Three mains pins need a firm, insulating base inside a plug's shell. The plug's front edge is x = 0; z points to earth; millimetres.

- Shell: an opening of 21.7 x 16.4 at x = 20 to 21.3, then a room of 23.3 x 17.8 to x = 32.5, entered from behind.
- The outlet's boss comes up to x = 20.
- Pins at (±6.5, -4) and (0, 4): blades 6 x 2, round collars 6.4 across at x = 21.8 to 23.4, crimps 3.4 across to x = 29.5.
- At -z the shell has a latch tongue, 5 wide in a channel 7 wide, its tip at x = 27.5 and its inner face at z = -11.7. It must be free to move in by 3.2 and be stopped soon after. A frame round the channel, 10.5 wide, fills the room below z = -8.2.
- Plastic is shot in behind; none may reach the latch or the blades.
- 2,000 V between poles. Blue, 100,000 a year.

Here stiffness and insulation matter, and nothing has to flex, so the carrier is PA6-GF30 V0, injection moulded.

It is a stepped plate. The front step fills the shell's opening with 0.06 mm of press, and the wider part seats against the shoulder behind it, so the shot plastic pushes it home.

The blades pass through slots of 6.1 x 2.1 mm. Each collar is pressed into a round seat, 0.06 mm tight and 1.6 mm deep, with 1.8 mm of floor in front. The collars close the slots against the melt.

A roof, 1 mm thick, and a 1.5 mm end wall box in the space under the latch. They keep the melt out, and the roof stops the tongue's tip after 4 mm, before it is overbent.

Two barriers, 1.1 mm thick, run back between the crimps to x = 32.5, one between earth and the live poles, the other between line and neutral. A stray strand then can't bridge them.

The part in OpenSCAD (millimetres):

```openscad
// Pin carrier.

$fn = 96;

DRAFT = 0.6;
WALL = 1.5;
RIB = 1.2;
PLAY = 0.2;
PRESS = 0.06;
POLE_PITCH = 13;
ROW_Z = 4;
POLES = [[-POLE_PITCH / 2, -ROW_Z], [POLE_PITCH / 2, -ROW_Z], [0, ROW_Z]];
PIN_W = 6;
PIN_T = 2;
CAVITY_L = 20;
SHROUD_H = 25;
RIM_W = 26.5;
RIM_H = 21;
RIM_R = 3;
OPENING_W = 21.7;
TAB_W = 10.5;
TAB_X = 32.5;
TONGUE_W = 5;
TONGUE_ROOT = 8.5;
SLIT = 1;
TONGUE_T = [[TONGUE_ROOT, 1.9], [12, 1.2], [CAVITY_L, 0.9], [TAB_X, 0.75]];  // x and depth under the shroud's face
CHANNEL_W = TONGUE_W + 2 * SLIT;
FACE_Z = -SHROUD_H / 2;
SEAT_X = 21.3;
FLOOR_X = 23.4;
ROOF_Z = -8.2;
STOP_Z = -7.6;
BARRIER_W = 20;
BARRIER_T = 1.1;
PIN_R = 0.6;
COLLAR_D = 6.4;
COLLAR_X = 21.8;
eps = 0.01;  // overlap of joined and cut faces

function across(width) = [-width / 2, width / 2];

// Stands a profile drawn in y and z at x and extrudes along x.
module along_x(x, at = [0, 0]) {
    translate([x, at[0], at[1]]) rotate([90, 0, 90]) children();
}

// A rectangle drawn along x; it grows (1) or shrinks (-1) by the draft on its way.
module drafted(xs, width, height, radius = 0, grow = 0, at = [0, 0]) {
    length = xs[1] - xs[0];
    growth = grow * length * tan(DRAFT);
    along_x(xs[0], at)
        if (radius > 0)
            hull()
                for (u = [-1, 1], v = [-1, 1])
                    translate([u * (width / 2 - radius), v * (height / 2 - radius), 0])
                        cylinder(h = length, r1 = radius, r2 = radius + growth);
        else
            linear_extrude(length, scale = [1 + 2 * growth / width, 1 + 2 * growth / height])
                square([width, height], center = true);
}

// The same between pairs of coordinates.
module block(xs, ys, zs, grow = 0) {
    drafted(xs, abs(ys[1] - ys[0]), abs(zs[1] - zs[0]), 0, grow,
            [(ys[0] + ys[1]) / 2, (zs[0] + zs[1]) / 2]);
}

// The shell's frame round the latch, which stands in the room.
module shroud_tab() {
    block([SEAT_X - eps, TAB_X + eps], across(TAB_W), [FACE_Z - 1, ROOF_Z], -1);
}

module rim_room(end = TAB_X) {
    difference() {
        drafted([SEAT_X, end], RIM_W - 2 * WALL - PLAY, RIM_H - 2 * WALL - PLAY, RIM_R - WALL, 1);
        shroud_tab();
    }
}

module floor_opening(grip = 0) {
    drafted([CAVITY_L, SEAT_X + eps], OPENING_W + grip, grip - 2 * ROOF_Z, WALL + grip / 2);
}

// The room under the tongue, which thins from its root so that it can sink beside the outlet's boss.
module latch_channel() {
    intersection() {
        rotate([90, 0, 0])
            linear_extrude(2 * CHANNEL_W, center = true)
                polygon(concat([for (t = TONGUE_T) [t[0], FACE_Z + t[1]]],
                               [[TAB_X, 0], [TONGUE_ROOT, 0]]));
        block([TONGUE_ROOT, TAB_X + eps], across(CHANNEL_W), [FACE_Z, ROOF_Z + 0.5], 1);
    }
}

module tongue_room() {
    block([CAVITY_L - eps, TAB_X - WALL], across(CHANNEL_W), [-SHROUD_H, STOP_Z], -1);
}

module collar_seats() {
    for (pole = POLES)
        along_x(COLLAR_X, pole)
            cylinder(h = FLOOR_X - COLLAR_X + eps, d = COLLAR_D - PRESS);
}

module blade_slots() {
    for (pole = POLES)
        along_x(CAVITY_L - eps, pole)
            linear_extrude(COLLAR_X - CAVITY_L + 2 * eps)
                offset(r = PIN_R) offset(delta = -PIN_R)
                    square([PIN_W + PLAY / 2, PIN_T + PLAY / 2], center = true);
}

module pin_carrier() {
    difference() {
        union() {
            rim_room(FLOOR_X);
            floor_opening(PRESS);
            // barriers between the crimps
            block([FLOOR_X - eps, TAB_X], across(BARRIER_W), across(BARRIER_T), -1);
            block([FLOOR_X - eps, TAB_X], across(BARRIER_T), [STOP_Z + RIB / 2, 0], -1);
            // roof and end wall keep the melt from under the tongue; the roof is its stop
            intersection() {
                block([FLOOR_X - eps, TAB_X], across(CHANNEL_W + 2), [ROOF_Z - 1, STOP_Z + 1], -1);
                rim_room();
            }
            intersection() {
                latch_channel();
                block([TAB_X - WALL, TAB_X + eps], across(TAB_W), across(SHROUD_H));
            }
        }
        tongue_room();
        // the blades pass freely; the collars are pressed in
        collar_seats();
        blade_slots();
    }
}

pin_carrier();
```
